This piece grips the end of a toothed belt (HTD 8M, 30 mm wide) against a flat anchor block, 50 mm wide and 66 high, and holds it against 1.7 kN along the belt. Taking the block's face as y = 0, its foot as z = 0 and its middle as x = 0, the belt's back lies on the face with its middle at z = 30; the belt is 2.3 mm thick between teeth, its teeth are 3.3 mm high and point away from the block, with the nearest at x = ±4, and the block has two M6 threads at x = ±15, z = 55. A guide block of the carriage can run past 13.3 mm in front of the face when a buffer is squashed; each robot has two such belt ends, so 300 are needed a year.

Teeth hold a belt better than pressure, so the jaw copies the belt's profile. Six grooves at 8 mm pitch fill the 50 mm width and share the pull at about 280 N a tooth.

The belt lies in a bed 30.5 mm wide and 2.3 mm deep. The jaw therefore seats on the block above and below the belt, and tightening the screws cannot crush the cords. The grooves are 5.4 mm wide and 3.5 deep, which clears the tooth tips. They run on past the belt's edges, so that the cutter's round ends don't touch it.

It is milled from 6061-T6, 12 mm thick. That leaves 6.2 mm behind the grooves and stays inside the 13.3 mm to the guide block. For the same reason the M6 heads are sunk 6.5 mm.

The model, in FreeCAD:

```python
"""Anchor jaw. Toothed jaw that holds the traverse belt against its anchor."""

import FreeCAD as App
import Part
from FreeCAD import Vector

Y = Vector(0, 1, 0)
THREAD = {3: (0.5, 3.4, 5.5, 6.5), 4: (0.7, 4.5, 7, 8), 5: (0.8, 5.5, 8.5, 9.5), 6: (1, 6.6, 10, 11), 8: (1.25, 9, 13, 15), 10: (1.5, 11, 16, 18)}
SUNK = {4: 4.4, 5: 5.5, 6: 6.5, 8: 8.5}  # depth of a counterbore
GRIND = 0.5
BELT_PITCH, BELT_W = {"Z": 8, "X": 5}, {"Z": 30, "X": 25}
BELT_LAND = {"Z": 0.7, "X": 0.6}
BELT_BACK = {"Z": 1.6, "X": 1.1}
GROOVE = {"Z": (5.4, 3.5), "X": (3.4, 2.3)}
BELT_BED = {axis: wide + 0.5 for axis, wide in BELT_W.items()}
TOP_Z = (348.5, 363)
BEAM_H = 100
BEAM_Z = (TOP_Z[1], TOP_Z[1] + BEAM_H - GRIND)
BEAM_TOP = BEAM_Z[1]
Z_BELT_Z = 492.5
ANCHOR_W = 50
ANCHOR_H = 66
ANCHOR_SCREWS = (15, 55)
JAW_T = 12


def about(centre, size):
    return centre - size / 2, centre + size / 2


def mid(span):
    return (span[0] + span[1]) / 2


def size_of(span):
    return span[1] - span[0]


def block(xs, ys, zs):
    return Part.makeBox(size_of(xs), size_of(ys), size_of(zs), Vector(xs[0], ys[0], zs[0]))


def bores(span, d, spots):
    return [Part.makeCylinder(d / 2, size_of(span), Vector(x, span[0], z), Y) for x, z in spots]


def slot(span, x, z, long, wide):
    """An upright slot with round ends, cut along Y."""
    r = wide / 2
    low, high = about(z, long - wide)
    a, b = Vector(x - r, span[0], low), Vector(x + r, span[0], low)
    c, d = Vector(x + r, span[0], high), Vector(x - r, span[0], high)
    wire = Part.Wire([
        Part.Arc(a, Vector(x, span[0], low - r), b).toShape(),
        Part.LineSegment(b, c).toShape(),
        Part.Arc(c, Vector(x, span[0], high + r), d).toShape(),
        Part.LineSegment(d, a).toShape(),
    ])
    return Part.Face(wire).extrude(Y * size_of(span))


belt = about(Z_BELT_Z - BEAM_TOP, BELT_BED["Z"])
land, (groove, deep) = BELT_LAND["Z"] + BELT_BACK["Z"], GROOVE["Z"]
jaw = block(about(0, ANCHOR_W), (-JAW_T, 0), (0, ANCHOR_H))
jaw = jaw.cut(block(about(0, ANCHOR_W), (-land, 0), belt))
for k in range(6):
    jaw = jaw.cut(slot((-land - deep, 0), BELT_PITCH["Z"] * (k - 2.5), mid(belt), size_of(belt) + groove, groove))
screws_at = [(side * ANCHOR_SCREWS[0], ANCHOR_SCREWS[1]) for side in (-1, 1)]
for bore in bores((-JAW_T, 0), THREAD[6][1], screws_at) + bores((-JAW_T, SUNK[6] - JAW_T), THREAD[6][3], screws_at):
    jaw = jaw.cut(bore)

result = jaw.removeSplitter()
Part.show(result)
```
